Only one of the two arms of a robot's jaw is driven. A piece between them must keep them parallel and take the other one along.
- The arms are 3 mm acrylic plates, with inner faces 79 mm apart.
- Each has a slot 10.2 mm deep and 3.2 mm high, centred 13 mm behind the chin's back face.
- At that height the arms reach 38 mm back from the chin; stay within that.
- The chin, a 3 mm plate, is screwed across the front of both arms and should find support behind it.
- Torque to pass on: 0.08 N·m, both ways, as the jaw mimes speech.
- Indoors, five a year, and pupils look in from behind.

The slots call for a sheet 3 mm thick with a tab at each end, so this is a laser-cut strip of clear acrylic, cemented into the arms. Strip and arms are annealed at 80 °C before that, as cement would craze their freshly cut edges.

Its body is 79 mm long, and its square shoulders set the distance between the arms. The tabs are 10 mm wide and 3 mm long, flush with the arms' outer faces, and have 0.5 mm chamfers to find their slots.

The strip is 26 mm deep, centred on the tabs. Its front edge thus lies right against the chin and backs it along the whole width between the arms.

Twisted by 80 N·mm, a 26 × 3 mm strip sees about 1 MPa, but it would turn by 80 × 79 / (1,100 × 234) = 0.025 rad, or 1.4°. The chin, screwed across both arms, shares that load and reduces the twist, so a thicker or boxed section is not worth its extra pieces.

The part in CadQuery (millimetres):

```python
"""Jaw cross piece. Holds the jaw arms apart, and backs the chin.
The origin is on its underside, midway between the arms and 13 mm behind the chin's back face."""

import cadquery as cq

THIN = 3
TAB, TAB_CHAMFER = 10, 0.5
CHIN_SCREW_X = 41
ARM_X = CHIN_SCREW_X - THIN / 2
CROSS_DEPTH = 26

# A tab at each end, with a lead-in at its end.
tabs = (
    cq.Workplane("XY")
    .rect(2 * (ARM_X + THIN), TAB)
    .extrude(THIN)
    .edges("|Z")
    .chamfer(TAB_CHAMFER)
)

result = (
    cq.Workplane("XY")
    .rect(2 * ARM_X, CROSS_DEPTH)
    .extrude(THIN)
    .union(tabs)
)
```
